On each side of a drone's landing gear, two parallel legs stand on one skid. They need a tie low down so they don't rack when the aircraft slides on landing.

Datum: halfway between the legs. They are 20.637 mm aluminium tubes, with axes at y = ±67. The tie sits 139 mm up the legs from the skid, at a place where the tubes have no holes and mustn't get any. A sliding landing drags the skid along y with about 112 N, half the load that side carries. The tie must hold its height, and a depot must be able to loosen it with a hand key to change a leg. Spray and mud reach it. Two go on each aircraft, so 1,200 a year.

With no holes allowed in the legs, the tie has to grip them. It is one PA6-GF30 moulding: a bar with a collar at each end, 26 mm long and 25.8 mm outside.

A 2 mm slit runs from each bore into the bar and makes two jaws. An M3 bolt with a lock nut, 18 mm from the leg's axis, pinches them. The bar is 10 mm wide and 16 high, and three 5 mm slots leave walls of 2.5 mm. That keeps the moulding even and lets the jaws bend. Bores, slits and slots all run along the legs, so one straight pull frees them, and only the bolt holes are drilled.

If each leg passes its whole share into the tie, the moment is 56 N x 139 mm = 7.8 N m. Two walls of 2.5 x 16 mm have a modulus of 213 mm³, so that is 37 MPa, which this nylon carries even when moist.

The model, in build123d:

```python
"""Side brace."""

import math
from collections import namedtuple
from functools import cache
from build123d import *

COVE = 1.25  # the inside radius of a footed collar, which this brace doesn't have
LEG_Y = 67
LEG_D = 20.637
BOLT_HALF = 13
PINCH_Y = 49
FOOT_T, FOOT_SCREW = 3, (-30, 14)
X, Y, Z = Vector(1, 0, 0), Vector(0, 1, 0), Vector(0, 0, 1)
CUT, COMMON = Mode.SUBTRACT, Mode.INTERSECT


def level(z, x=0, y=0):
    return Plane((x, y, z))


def across(x, y=0, z=0):
    """A plane square to x; its own axes are y and z."""
    return Plane((x, y, z), x_dir=Y, z_dir=X)


def facing(y, x=0, z=0):
    """A plane that faces -y; its own axes are x and z."""
    return Plane((x, y, z), x_dir=X, z_dir=-Y)


def mirrored(half):
    return [*half, *[(-x, y) for x, y in reversed(half)]]


def outline(points, plane=Plane.XY, radius=0, inset=0):
    with BuildSketch(plane) as sketch:
        Polygon(*points, align=None)
        if inset:
            offset(amount=-inset, kind=Kind.INTERSECTION)
        if radius:
            fillet(sketch.vertices(), radius)
    return sketch.sketch


def panel(w, h, plane=Plane.XY, radius=0):
    return outline([(-w / 2, -h / 2), (w / 2, -h / 2), (w / 2, h / 2), (-w / 2, h / 2)], plane, radius)


def discs(d, points=((0, 0),), plane=Plane.XY):
    with BuildSketch(plane) as sketch:
        with Locations(*points):
            Circle(d / 2)
    return sketch.sketch


def turned(profile, along=Z, at=(0, 0, 0), mode=Mode.ADD):
    """Revolves a profile of (radius, distance along the axis)."""
    along = along.normalized()
    side = (Z.cross(along) if abs(along.Z) < 0.9 else Y.cross(along)).normalized()
    section = Face(Wire.make_polygon([Vector(at) + side * r + along * h for r, h in profile]))
    return revolve(section, Axis(at, along), mode=mode)


Drilled = namedtuple("Drilled", "at along d depth tap tap_depth ream", defaults=(0, 0, 0))


def drill(holes):
    cuts = []
    for hole in holes:
        r = (hole.ream or hole.d) / 2
        steps = [(hole.tap / 2, hole.tap_depth), (r, hole.tap_depth)][:1 + (hole.depth > hole.tap_depth)] if hole.tap else []
        floor = [(r, hole.depth)] if hole.depth > hole.tap_depth else []
        cuts.append(turned([(0, 0), (hole.tap / 2 or r, 0), *steps, *floor, (0, hole.depth)], hole.along, hole.at, Mode.PRIVATE))
    if cuts:
        add(cuts, mode=CUT)


COLLAR_R, COLLAR_HALF, BAR_HALF = 12.9, 13, 5
COLLAR_PROFILE = [(0, -COLLAR_HALF), (COLLAR_R - 0.2, -COLLAR_HALF), (COLLAR_R, 0), (COLLAR_R - 0.2, COLLAR_HALF), (0, COLLAR_HALF)]
PINCH_HOLES = [Drilled((BAR_HALF, s * PINCH_Y, 0), -X, 3.4, 2 * BAR_HALF + 2) for s in (-1, 1)]


def collar(y=0):
    turned(COLLAR_PROFILE, at=(0, y, 0))


def collar_bore(y=0):
    r = LEG_D / 2 + 0.02
    turned([(0, -30), (r + 0.5, -30), (r, 0), (r + 0.5, 30), (0, 30)], at=(0, y, 0), mode=CUT)


def through_slot(w, length, x=0, y=0):
    extrude(panel(w, length, level(0, x, y)), COLLAR_HALF + 1, both=True, taper=-0.6, mode=CUT)


FOOT_RIB_X, FOOT_RIB_Y, FOOT_RIB_TOP = (-34, -11.3, -8), 6.5, COLLAR_HALF - 1  # a rib's toe, the top of its slope and its end inside the collar


@cache
def footed_collar():
    """A collar with a foot and two ribs. This brace has plain collars, so it is never called here."""
    toe, top, end = FOOT_RIB_X
    with BuildPart() as rib:
        with BuildSketch(across(toe)) as section:
            Polygon(*mirrored([(3, -1), (3, -0.05), (1.5, -0.05), (1.2, FOOT_RIB_TOP)]), align=None)
            fillet(section.vertices().group_by(Axis.Y)[1].sort_by(Axis.X)[1:3], COVE)
        extrude(amount=end - toe)
        split(bisect_by=Plane((toe, 0, 0), z_dir=(-FOOT_RIB_TOP, 0, top - toe)), keep=Keep.BOTTOM)
    with BuildPart() as part:
        with BuildSketch(facing(0)) as flanged:
            Polygon(*COLLAR_PROFILE, align=None)
            Rectangle(45, FOOT_T, align=(Align.MIN, Align.MAX))
            fillet([v for v in flanged.vertices() if abs(v.X - COLLAR_R) < 0.1], COVE)
        revolve(axis=Axis.Z)
        extrude(panel(32, 40, level(0, -19), 5), COLLAR_HALF, both=True, mode=COMMON)
        collar()
        with Locations((0, -FOOT_RIB_Y), (0, FOOT_RIB_Y)):
            add(rib.part)
        extrude(discs(4.5, [(FOOT_SCREW[0], s * FOOT_SCREW[1]) for s in (-1, 1)]), -FOOT_T, mode=CUT)
        extrude(panel(BOLT_HALF + 0.05, 8, level(0, (BOLT_HALF + 0.05) / 2)), COLLAR_HALF - 1, taper=0.5)  # a flat seat for a screw
    return part.part


holes = PINCH_HOLES
feet = False
holes = holes

with BuildPart() as part:
    extrude(panel(2 * BAR_HALF, 2 * LEG_Y), 8, both=True, taper=0.6)
    for y in (-LEG_Y, LEG_Y):
        if feet:
            add(Pos(0, y) * footed_collar())
        else:
            collar(y)
        collar_bore(y)
        through_slot(2, 20, y=math.copysign(LEG_Y - 15, y))
    for y in (-29, 0, 29):
        through_slot(5, 26.5, y=y)
    drill(holes)

result = part.part
```
